This panel closes a robotic mower's back and carries its controls. Coordinates (x, y, z) start on the lawn under the rear axle's middle; y is negative forward.

- Shell: flush with its skin (surface supplied), on a ledge 9 mm wide, 2.5 mm down. Opening: y −355 to −36, half width 59 to 69. Screws from below: (±56, −305, 187), (±56, −200, 223), (±54, −126, 235), (±22, −41, 241).
- Keypad board below, top at z 240: screws (±26, −104), (±26, −55). Keys 12 mm across, on 5.6 mm mats: (±41.5, −95), (±41.5, −64).
- Stop button (0, −134): travel 3.5 down; flange underside z 256.5; spring 9.6 across, foot z 244; magnet legs 6.6 across at x ±16, ends z 247.3, read from the board.
- Height shaft 8 mm at (0, −71): 288°, eight steps to mark; knob 41 across, hub from z 260.5, skirt from z 256.5.
- Spine screws (±37, −212, 239), (±28, −162, 248); camera foot (±18, −258, 226) and, screwed from above, (±34, −337, 188.5), with the heads' seats at z 191.
- Passages: lamps (0, −190), where the keypad board's tongue, 30 mm wide and reaching forward to y −214, stands up through the panel; cable (0, −260.5), round the camera foot's grommet seat, 20.2 mm across.
- Rain; 60,000 yearly.

Most of the work here is keeping rain off the board while letting the controls act through the panel. It is one PC-ABS moulding, 2.4 mm thick, 0.15 mm clear of the shell's edge all round.

The stop button needs no hole. Its spring and two magnet legs stand in closed cups that hang through the panel, and the sensors below read the magnets through floors of 1.4 mm. The cups' rims stand about 2 mm above the skin, so water runs past them. Two posts end the button's travel.

The passage for the lamps has a rim 2 mm high. The height shaft's hole has a collar that rises 4 mm, to just under the knob.

At each key a collar presses the mat by 0.3 mm onto the board, which seals it there.

Bosses underneath take the shell's and the board's screws. Pads on top level the spine and the rear of the camera foot. The dial has 17 ticks over 288°, one for each half step. It is cored from below, 47 mm across and up to z 253.1, which leaves 2.4 mm, and 2 mm under the ticks. Solid down to the panel's underside, it would be up to about 5 mm thick or twice the wall, so its face would show sink marks and it would take about four times as long to cool.

CAD program (CadQuery, mm):

```python
"""Top panel. The glossy panel that carries spine, camera head, keys and the height dial."""

import math
import cadquery as cq

WALL = 2.5
DEEP_DRAFT = 0.6
GAP = 0.15  # round inlaid trim
BOARD = 1.6
BOSS_29, PILOT_29, CLEAR_29 = 6.2, 2.3, 3.3
SHOULDER_X, CREASE = (122, 160, 190, 216), 5
BACK = [(-404, 121, 82, 114, 98, 76, 50, 22), (-394, 140, 81, 133, 115, 92, 66, 37), (-380, 156, 80, 148, 130, 107, 81, 52),
        (-362, 170, 79, 162, 145, 121, 95, 66), (-340, 184, 78, 176, 159, 135, 110, 81), (-314, 198, 78, 190, 173, 149, 125, 96),
        (-278, 215, 77, 207, 188, 164, 140, 111), (-230, 233, 77, 225, 204, 178, 154, 125), (-174, 245, 77, 237, 215, 189, 165, 136),
        (-110, 252, 77, 244, 222, 196, 172, 143), (-40, 255, 80, 247, 226, 200, 176, 147), (20, 254, 82, 246, 226, 200, 176, 147),
        (75, 249, 82, 241, 221, 195, 171, 142), (155, 232, 82, 224, 204, 178, 154, 125)]
PANEL = [(61, -355, 22), (69, -290, 300), (67, -190, 400), (59, -36, 24)]
PANEL_T = 2.4
PANEL_SCREWS = [(56, -305, 187), (56, -200, 223), (54, -126, 235), (22, -41, 241)]
FOOT_SCREW = (34, -337, 191)
HEAD_REAR_SCREW = (18, -258, 226)
HEAD_CABLE = (-260.5, 224.8)
SPINE_SCREWS = [(37, -212, 239), (28, -162, 248)]
STOP_Y = -134
STOP_TRAVEL = 3.5
STOP_MAGNET_X = 16
STOP_COLLAR, STOP_SEAT, STOP_LEG, STOP_RIM = 258, 244, 247.3, 251.5
KEYS_X, KEYS_Y, KEY_D, KEY_MAT, PAD_T = 41.5, (-95, -64), 12, 5.6, 6
KEY_SQUEEZE = 0.3
KEYPAD_Z, KEYPAD_HOLES = 238.4, [(26, -104), (26, -55)]
KNOB_Y = -71
DIAL_D = 52
DIAL_Z = 255.5
CAM_TURN = 288
CAM_STEPS = 8
SHAFT_D = 8
KNOB_SEAT = 260


def slope(degrees):
    return math.tan(math.radians(degrees))


def both(points):
    """Places on the left side and their twins on the right."""
    return [(side * p[0], *p[1:]) for p in points for side in (1, -1)]


def whole(half):
    """The corners of a symmetric outline from those of its left half."""
    return [*half, *((-x, y, r) for x, y, r in reversed(half) if x)]


def oblong(width, length, radius, x=0, y=0):
    return [(x + a * width / 2, y + b * length / 2, radius) for a, b in ((1, -1), (1, 1), (-1, 1), (-1, -1))]


def group(parts):
    """Several solids on one workplane."""
    return cq.Workplane().newObject([part.val() for part in parts])


def turned(profile, x=0, y=0):
    """A solid of revolution about an upright axis, from its (radius, z) profile."""
    return cq.Workplane("XZ").polyline(profile).close().revolve(360, (0, 0, 0), (0, 1, 0)).translate((x, y, 0))


def post(d, z0, z1, x=0, y=0, draft=DEEP_DRAFT):
    """A round post or core pin that is d across at z0 and narrows by its draft toward z1."""
    return turned([(0, z0), (d / 2, z0), (d / 2 - abs(z1 - z0) * slope(draft), z1), (0, z1)], x, y)


def boss(d, face, root, x=0, y=0):
    """A boss that is d across at its face and widens toward its root."""
    return post(d, face, root, x, y, -DEEP_DRAFT)


def pilot(d, face, floor, x=0, y=0):
    """A cored hole with a lead-in, for a screw or pin."""
    way, r = math.copysign(1, floor - face), d / 2
    depth = min(abs(floor - face), 9 * d)
    return turned([(0, face - way), (r + 0.4, face - way), (r + 0.4, face), (r, face + way * 0.4),
                   (r - depth * slope(DEEP_DRAFT) * (depth > 7.6), face + way * depth), (0, face + way * depth)], x, y)


def screw_well(d, clear, seat, mouth, x=0, y=0):
    """A well for a screw's head, with the hole for its shank under the seat."""
    under = seat - math.copysign(4, mouth - seat)
    return turned([(0, under), (clear / 2, under), (clear / 2, seat), (d / 2, seat),
                   (d / 2 + abs(mouth - seat) * slope(DEEP_DRAFT), mouth), (0, mouth)], x, y)


def back(depth=0):
    """All that lies deeper than depth under the crowned back and the shoulders."""
    grid = [[(0, top), (x, z), *zip(SHOULDER_X, sides)] for _, top, x, z, *sides in BACK]
    sections = []
    for i, row in enumerate(grid):
        a, b, y, points = max(i - 1, 0), min(i + 1, len(grid) - 1), BACK[i][0], []
        for k, (x, z) in enumerate(row):
            p, q = row[max(k - 1, 0)], row[min(k + 1, len(row) - 1)]
            sideways = (q[1] - p[1]) / (q[0] - p[0]) * (k > 0)
            lengthways = (grid[b][k][1] - grid[a][k][1]) / (BACK[b][0] - BACK[a][0])
            points.append(cq.Vector(x, y, z - depth * math.hypot(1, sideways, lengthways)))
        top, crease, *side = points
        crown = cq.Vector(crease.x, 0, 2 * (crease.z - top.z)).normalized()
        fall = [(q - p).normalized() for p, q in zip([crease, crease, *side], [*side, side[-1]])]
        half = [(crease - crown * CREASE, crown * 22), (crease + fall[0] * CREASE, fall[0] * 22),
                *((p, way * 30) for p, way in zip(side, fall[1:]))]
        line = [*((cq.Vector(-p.x, y, p.z), cq.Vector(t.x, 0, -t.z)) for p, t in reversed(half)), (top, cq.Vector(27, 0, 0)), *half]
        steps = [2.9, 3.35, 4.9, 6.4, 7.7, 9]
        ridge = cq.Edge.makeSpline([p for p, _ in line], tangents=[t for _, t in line],
                                   parameters=[*(-s for s in reversed(steps)), 0, *steps], scale=False)
        base = cq.Wire.makePolygon([line[-1][0], cq.Vector(SHOULDER_X[-1], y, -depth), cq.Vector(-SHOULDER_X[-1], y, -depth), line[0][0]])
        sections.append(cq.Wire.assembleEdges([ridge, *base.Edges()]))
    return cq.Workplane(obj=cq.Solid.makeLoft(sections))


def upright(corners, inset=0):
    """A prism through corners that run anticlockwise, each rounded by its radius, drawn in by inset."""
    points, arcs = [cq.Vector(x, y, 0) for x, y, _ in corners], []
    for k, (p, (_, _, radius)) in enumerate(zip(points, corners)):
        a, b = (p - points[k - 1]).normalized(), (points[(k + 1) % len(points)] - p).normalized()
        turn = math.atan2(a.cross(b).z, a.dot(b))
        inward = cq.Vector(-a.y - b.y, a.x + b.x, 0).normalized()
        p, radius = p + inward * (inset / math.cos(turn / 2)), radius - inset
        run, sag = radius * math.tan(turn / 2), radius / math.cos(turn / 2) - radius
        arcs.append((p - a * run, p + inward * sag, p + b * run))
    outline = cq.Workplane("XY", origin=(0, 0, 100)).moveTo(arcs[-1][2].x, arcs[-1][2].y)
    for start, middle, end in arcs:
        outline = outline.lineTo(start.x, start.y).threePointArc((middle.x, middle.y), (end.x, end.y))
    return outline.close().extrude(190)


def inlay(corners, top, bottom, inset=0):
    """The layer of the skin between two depths, within an outline."""
    return upright(corners, inset).intersect(back(top)).cut(back(bottom))


def height(x, y):
    """The height of the skin over a place, to a millimetre or so."""
    def between(v, table):
        (a, p), (b, q) = next((s for s in zip(table, table[1:]) if v <= s[1][0]), table[-2:])
        return p + (q - p) * (v - a) / (b - a)
    return between(y, [(row_y, between(abs(x), [(0, top), (edge / 2, top - (top - z) / 4), (edge, z), *zip(SHOULDER_X, sides)]))
                       for row_y, top, edge, z, *sides in BACK])


def cup(d, foot, rim, x, y):
    """The outside of a cup that hangs through the top panel, widest where the panel meets it."""
    waist = rim - 3.5
    return turned([(0, foot), (d / 2, foot), (d / 2 + 0.15, waist), (d / 2, rim), (0, rim)], x, y)


pads, keys = both([*SPINE_SCREWS, HEAD_REAR_SCREW]), both([(KEYS_X, y) for y in KEYS_Y])
bosses = both([*PANEL_SCREWS, *((x, y, KEYPAD_Z + BOARD) for x, y in KEYPAD_HOLES)])
opening, legs, leg_floor = oblong(36, 63, 4, 0, -190.5), both([(STOP_MAGNET_X, STOP_Y)]), STOP_LEG - STOP_TRAVEL - 0.6

panel = inlay(whole(PANEL), 0, PANEL_T, GAP)

# bosses, and the collars that press on the key mats, underneath; pads for what stands on it
panel = panel.union(back(PANEL_T / 2).intersect(group([
    *(boss(BOSS_29, z, 262, x, y) for x, y, z in bosses),
    *(boss(KEY_D + 4, KEYPAD_Z + BOARD + KEY_MAT - KEY_SQUEEZE, 262, x, y) for x, y in keys),
])))
panel = panel.union(group([post(4, STOP_SEAT + 3.5, STOP_COLLAR - 1.5 - STOP_TRAVEL, x, STOP_Y) for x in (-30, 30)]))
panel = panel.union(group([
    *(post(8.5, z - PAD_T, z, x, y) for x, y, z in pads),
    *(post(BOSS_29, z - 13, z - WALL, x, y, 0.3) for x, y, z in both([FOOT_SCREW])),
]))

# closed cups for the stop button's spring and legs, and a rim round the opening, keep rain off the keypad board
panel = panel.union(group([
    cup(14, STOP_SEAT - 2, STOP_RIM, 0, STOP_Y),
    *(cup(11, leg_floor - 1.4, STOP_RIM, x, y) for x, y in legs),
    inlay(opening, -2, PANEL_T / 2, -1.8),
]))

# the dial, cored from below to the panel's thickness, with a tick for each half step
panel = panel.union(turned([(0, DIAL_Z - 3), (DIAL_D / 2 + 0.6, DIAL_Z - 3), (DIAL_D / 2, DIAL_Z - 0.4),
                            (DIAL_D / 2 - 0.5, DIAL_Z), (0, DIAL_Z)], 0, KNOB_Y))
panel = panel.cut(post(DIAL_D - 5, DIAL_Z - 9, DIAL_Z - PANEL_T, 0, KNOB_Y))
ticks = (
    cq.Workplane("XY", origin=(0, KNOB_Y, DIAL_Z))
    .polarArray(DIAL_D / 2 - 4.5, -90 - CAM_TURN / 2, CAM_TURN, 2 * CAM_STEPS + 1)
    .rect(5, 1)
    .extrude(-0.4)
)
panel = panel.cut(ticks)
panel = panel.union(post(SHAFT_D + 6, DIAL_Z - 1, KNOB_SEAT - 0.5, 0, KNOB_Y))  # a collar under the knob keeps rain out of the shaft's hole

panel = panel.cut(group([
    post(SHAFT_D + 2.2, DIAL_Z - 9, KNOB_SEAT, 0, KNOB_Y),
    post(21, 215, 235, 0, HEAD_CABLE[0], 0),
    upright(opening),
    boss(10.4, STOP_SEAT, 262, 0, STOP_Y),
    *(boss(KEY_D + 0.6, 240, 262, x, y) for x, y in keys),
    *(boss(7.8, leg_floor, 262, x, y) for x, y in legs),
    *(pilot(PILOT_29, z, height(x, y) - 2, x, y) for x, y, z in bosses),
    *(screw_well(6.2, CLEAR_29, z - PAD_T, z - PAD_T - 3, x, y).union(post(CLEAR_29, z - 3, z + 2, x, y, 0)) for x, y, z in pads),
    *(pilot(PILOT_29, z - WALL, z - 11.2, x, y) for x, y, z in both([FOOT_SCREW])),
]))

result = panel
```
